We need a threaded port that takes G1/2 fittings on a steam autoclave. Each machine uses the same piece twice, so 3,000 a year.

First place: the vessel's wall, 3 mm thick and 173 mm in outside radius, with a 25 mm hole. An elbow carrying the safety valve screws in by a 13 mm thread, and its shoulder stops 13 mm outside the wall. Nothing should stick into the chamber, where baskets pass.

Second place: the end of a drain pipe, 25 mm outside with a 2 mm wall. The port's outer face must lie 16 mm beyond the pipe's end. A drain tap screws in by an 18 mm thread, but its flange stops on the cabinet, 4 mm short of the port.

Both see water and steam at 134 °C and up to 0.24 MPa, 0.45 in the water test. Thread sealant makes the joints tight.

Both places share one size, 25 mm: the hole in the wall and the outside of the pipe. So the port has a 25 mm spigot, 3 mm long. In the vessel it fills the hole and ends level with the inside of the wall. On the pipe it butts against the end, and round the G1/2 thread its wall is (25 − 20.96) / 2 = 2 mm, the same as the pipe's, which makes for an even weld.

Behind the spigot the body is 30 mm across. Its shoulder stops on the vessel and sets the depth, and 4.5 mm of metal stays round the thread where the fitting is tightened. 

The thread runs right through, 16 mm. The tap enters 14 mm, nearly eight turns, and can't run out of thread before its flange seats. The piece is turned from 304 bar, which welds to the vessel and the pipe and stands steam.

The part in CadQuery (millimetres):

```python
"""Large socket."""

import cadquery as cq

G12 = (20.955, 1.814, 19)
PLATE = 3
SOCKET_L = 13
LARGE_SOCKET = (30, 25)

outside, spigot = LARGE_SOCKET
thread = G12

result = (
    cq.Workplane("XY")
    .circle(outside / 2)
    .extrude(SOCKET_L)
    .faces(">Z")
    .chamfer(0.5)
    .faces("<Z")
    .workplane()
    .circle(spigot / 2)
    .extrude(PLATE)
    .faces("<Z")
    .workplane()
    .hole(thread[0])
)
```
